Between a plastic worm wheel and the steel hub that it drives, something soft must take the blow when the mechanism hits its end stop.
- The hub has three arms, 7.2 mm wide and 4.8 mm thick, 120 degrees apart. The wheel has three radial vanes, 3 mm thick, midway between them. That makes six equal gaps, alternately left- and right-handed.
- The rim closes each gap at 23.4 mm radius. Next to the web, a low sleeve closes it at 11.1 mm. Between web and cover disc it is 6.06 mm high.
- Torque: 3.1 N m at the current limit, 8 N m in shocks, both ways. Three gaps share it.
- There must be no rattle at rest.
- Gear grease is present; -20 to +60 °C.
- One part should fit all six places: 90,000 pieces a year.

Left and right gaps are mirror images, so a flat part with the same outline on both faces fits either when it is turned over. That allows one steel-rule die and 6 mm rubber sheet, far cheaper than moulding 90,000 small blocks. NBR stands the grease. The sheet must be ordered with 6.0 mm as its upper limit: stock sheet can be some 0.4 mm thicker, the gap has only 0.06 mm to spare, and a thick block would push wheel and disc apart and make them drag.

The outline follows the gap: one straight side along the arm, one along the vane, and arcs of 11.7 and 23 mm radius. Each straight side is 0.15 mm oversize, so the block sits squeezed and can't rattle. The arcs stop about half a millimetre short of sleeve and rim, and the corners are rounded to 1.5 mm, because rubber keeps its volume and needs somewhere to bulge.

At 3.1 N m each loaded block takes 3.1 / 3 / 0.017 = 61 N on a face of about 9 × 4.7 mm, or 1.4 MPa. An 8 N m shock gives nearly 4 MPa for an instant. How the rubber lasts under that is to be tested.

CAD program (FreeCAD, mm):

```python
"""Cushion. Fills the room between an arm of the hub, on +x, and the next vane of the wheel; turned over, it fits the arm's other side."""

import FreeCAD as App
import Part
from FreeCAD import Vector

VANES = 3
VANE_T = 3
CUSHION_R, CUSHION_T, CUSHION_CORNER, CUSHION_SET = (11.7, 23), 6, 1.5, 0.15
LOBE_W = 7.2

inner, outer = CUSHION_R
bottom = -CUSHION_T / 2

ring = Part.makeCylinder(outer, CUSHION_T, Vector(0, 0, bottom))
ring = ring.cut(Part.makeCylinder(inner, CUSHION_T, Vector(0, 0, bottom)))

arm_side = Part.makeBox(3 * outer, outer, CUSHION_T,
                        Vector(-1.5 * outer, LOBE_W / 2 - CUSHION_SET, bottom))
vane_side = Part.makeBox(3 * outer, outer, CUSHION_T,
                         Vector(-1.5 * outer, CUSHION_SET - VANE_T / 2 - outer, bottom))
vane_side = vane_side.rotated(Vector(0, 0, 0), Vector(0, 0, 1), 180 / VANES)

cushion = ring.common(arm_side).common(vane_side)
corners = [e for e in cushion.Edges if e.BoundBox.ZLength > CUSHION_T / 2]
cushion = cushion.makeFillet(CUSHION_CORNER, corners)

result = cushion
Part.show(result)
```
